- Holds the two bearings of a robot's turning neck under a sheet-metal deck, and limits how far the neck turns.
- Datum: the deck's underside and the neck's axis.
- Deck: 1.5 thick, with a 34 mm hole on the axis, four 3.4 mm holes at (±20, ±20) for 2.9 x 9.5 self-tapping screws, and a curved slot 3.5 wide at radius 22, which spans 14 degrees to each side of the front, plus its round ends.
- Bearings: 25 x 37 x 7, one flush with the deck's underside, the other's lower face 28 below it.
- The neck's gear, above the deck, has two ribs, 2.5 thick, that start 4.5 above the datum, under a web 10 above it. With the neck straight they stand 83 degrees to each side of the front. They must be stopped after turning 62 to 63 degrees.
- A child can push the head with 20 N at 200 above the deck, and force it against the stop with 3 N m.
- 3,000 a year.

The push gives 4 N m on bearings whose middles are 21 apart: about 200 N on each. Glass-filled nylon carries that easily, and a moulding can hold bearing seats, screw bosses and stop in one piece.

A barrel, 42 across, hangs from a 50 mm square flange. The wall round the bearings is 2.5. Each mould half forms one seat. Both are then bored to 0.06 under the bearings' size, because moulded seats alone would be neither round nor in line. The bore between them narrows to 34.6 and leaves a shoulder for each outer ring.

A curved lug stands up through the deck's slot, 9.5 above the flange. It spans 14 degrees to each side at radius 22, plus its round ends, and meets the ribs at 62.5. The force, 3 N m / 0.022 m = 136 N, is square to the rib, which then stands 20.5 degrees from the front: 128 N act along the lug's length of 13, and 48 N across its thickness, 2.8 at the root. At a lever of 7 they give 11 and 20 MPa, together about 31 MPa. Glass-filled nylon, even when moist, bears about 100.

The model, in FreeCAD:

```python
"""Neck housing. Its lug, which stands up through the deck, is the yaw's hard stop.

z counts from the floor, so the deck's underside lies at DECK_Z; the front is toward -y.
"""

import math
import FreeCAD as App
import Part
from FreeCAD import Vector

WALL = 3  # thickness of the flange
PIN_DRAFT = 0.7
SEAT_DRAFT = 0.6
PRESS = 0.06  # by which a seat is smaller than its bearing or bush
PILOT = 2.3
BOSS = 6.5
DECK_Z = 548
NECK_BEARING = (25, 37, 7)  # 6805
NECK_LOW, NECK_SCREW = 520, 20
YAW_GEAR_Z = 552.5
LUG_T = 2.6
YAW_LUG = (22, 14)
Z = Vector(0, 0, 1)


def slope(angle):
    return math.tan(math.radians(angle))


def peg(at, way, d, length, draft=PIN_DRAFT):
    """A round boss or pin, d across at its tip, that widens along way."""
    return Part.makeCone(d / 2, d / 2 + length * slope(draft), length, Vector(*at), way)


def pilot(at, way, length, d=PILOT):
    """A cored hole for a self-tapping screw, from its mouth along way."""
    return peg(at, way, d + 0.1, length, -SEAT_DRAFT)


def slot_arc(z, r, half, t):
    """The outline at z of a round-ended slot, t wide, along an arc about +x."""
    a = math.radians(half)
    c, s = math.cos(a), math.sin(a)
    inner, outer = r - t / 2, r + t / 2
    end_x, end_y = r * c - t / 2 * s, r * s + t / 2 * c
    arcs = [
        Part.Arc(Vector(outer * c, -outer * s, z), Vector(outer, 0, z), Vector(outer * c, outer * s, z)),
        Part.Arc(Vector(outer * c, outer * s, z), Vector(end_x, end_y, z), Vector(inner * c, inner * s, z)),
        Part.Arc(Vector(inner * c, inner * s, z), Vector(inner, 0, z), Vector(inner * c, -inner * s, z)),
        Part.Arc(Vector(inner * c, -inner * s, z), Vector(end_x, -end_y, z), Vector(outer * c, -outer * s, z)),
    ]
    return Part.Wire([arc.toShape() for arc in arcs])


def curved_lug(z, r, half, t, length):
    """A wall along an arc, half degrees to each side of +x, that widens downward from its tip at z."""
    tip = slot_arc(z, r, half, t)
    root = slot_arc(z - length, r, half, t + 2 * length * slope(SEAT_DRAFT))
    return Part.makeLoft([root, tip], True, True)


def turned(*corners):
    """A solid of revolution about z from the corners (r, z) of its section."""
    points = [Vector(r, 0, z) for r, z in corners]
    section = Part.Face(Part.makePolygon(points + points[:1]))
    return section.revolve(Vector(0, 0, 0), Z, 360)


def grid(length, width):
    return [(x * length / 2, y * width / 2) for x in (-1, 1) for y in (-1, 1)]


def bearing_seat(bearing, stock):
    """The corners (r, depth) of a seat with its lead-in."""
    r = (bearing[1] - PRESS) / 2
    return [(r + 0.4, 0), (r - stock / 2, 0.4 + stock / 2), (r - stock, bearing[2])]


def bearing_seats(bearing, low, high, between, stock):
    """The bore for two bearings, each with its shoulder; it is narrowest in the middle."""
    half = [*bearing_seat(bearing, stock), (between / 2 + 0.15, bearing[2])]
    return turned((0, low), *((r, low + z) for r, z in half), (between / 2, (low + high) / 2), *((r, high - z) for r, z in half[::-1]), (0, high))


NECK_HOLES = grid(2 * NECK_SCREW, 2 * NECK_SCREW)
stock = 0

seat = NECK_BEARING[1]
side = 2 * NECK_SCREW + 10
flange = Part.makeBox(side, side, WALL, Vector(-side / 2, -side / 2, DECK_Z - WALL))
flange = flange.makeFillet(5, [e for e in flange.Edges if abs(e.Length - WALL) < 1e-6])

neck = peg((0, 0, NECK_LOW), Z, seat + 5, DECK_Z - NECK_LOW - 1)
bosses = [peg((x, y, DECK_Z - 10), Z, BOSS, 9) for x, y in NECK_HOLES]
lug = curved_lug(YAW_GEAR_Z + 5, *YAW_LUG, LUG_T, YAW_GEAR_Z + 5 - DECK_Z)
lug.rotate(Vector(0, 0, 0), Z, -90)
housing = flange.multiFuse([neck, *bosses, lug]).removeSplitter()

housing = housing.cut(bearing_seats(NECK_BEARING, NECK_LOW, DECK_Z, seat - 2.4, stock))
housing = housing.cut([pilot((x, y, DECK_Z), -Z, 10) for x, y in NECK_HOLES])

result = housing.removeSplitter()
Part.show(result)
```
